The lifting platform of a warehouse robot rises through a round opening in its top cover. This piece closes the opening. Datum: the lift axis and the cover's top, mm.

- Opening 782 in diameter; the piece lies level with the cover when lowered, rises 60 and may sink 2.5 too far.
- It is clamped between a plate below and a pedestal flange above. Both are 396 across, the flange with a 300 bore. Eight M10 screws on a 360 circle start at 22.5 degrees; two 8 mm pins stand at 0 and 180.
- The clamp passes 10 kN down and 2 kN m of tilt.
- A sheet shroud is held by M4 screws at (±223, ±90) and (±90, ±239).
- A fixed guard lies 10 below. The lower limit switch, inductive and 12 across, stands 7 below at 228 from the axis; it needs metal over it as the piece turns.
- The sinking piece can pinch: the robot works in a fenced field.
- Visible; 1,000 a year.

Height is scarce here. With 3 mm of sheet and 2.5 of overrun, 4.5 of the 10 mm remains for the ends of the shroud's screws. Over the switch 1.5 remains; the screws pass outside it, 240 and 255 from the axis. A flat laser-cut disc of 3 mm aluminium fits, and weighs about 3.2 kg. Powder coating finishes the visible face.

It is 776 across, which leaves a 3 mm gap all round. As the disc sinks, it can pinch a finger against the cover's edge; only the fence keeps hands away. The 300 bore matches the flange, since metal inside it would carry nothing. Load passes straight through the clamped ring: 10 kN and 2 kN m make about 0.7 MPa there, so the thin sheet does not weaken the joint.

The M10 holes are 11. The pin holes are 8.3, so the pins in the plate below pass through freely. Eight 5.4 mm holes take clinch nuts for the shroud, because 3 mm of aluminium offers an M4 thread little depth.

The model, in CadQuery:

```python
"""Disc. Its underside is at z = 0, which lies 3 below the cover's top when the disc is lowered."""

import cadquery as cq

CLEAR = {3: 3.4, 4: 4.5, 5: 5.5, 6: 6.6, 8: 9, 10: 11}  # ISO 273 medium
DISC_R = 388
DISC_T = 3
SHROUD_X = 238
SHROUD_Y = 254
CLINCH_HOLE = 5.4
FOOT_PCD = 360
CORE_D = 320

disc = (
    cq.Workplane("XY")
    .circle(DISC_R)
    .circle((CORE_D - 20) / 2)
    .extrude(DISC_T)
)

# foot screws and dowels
disc = (
    disc.faces(">Z")
    .workplane(origin=(0, 0, DISC_T))
    .polarArray(FOOT_PCD / 2, 22.5, 360, 8)
    .hole(CLEAR[10])
    .rarray(FOOT_PCD, 1, 2, 1)
    .hole(8.3)
)

# clinch nuts for the shroud's feet
disc = (
    disc.faces(">Z")
    .workplane(origin=(0, 0, DISC_T))
    .rarray(2 * (SHROUD_X - 15), 2 * 90, 2, 2)
    .hole(CLINCH_HOLE)
    .rarray(2 * 90, 2 * (SHROUD_Y - 15), 2, 2)
    .hole(CLINCH_HOLE)
)

result = disc
```
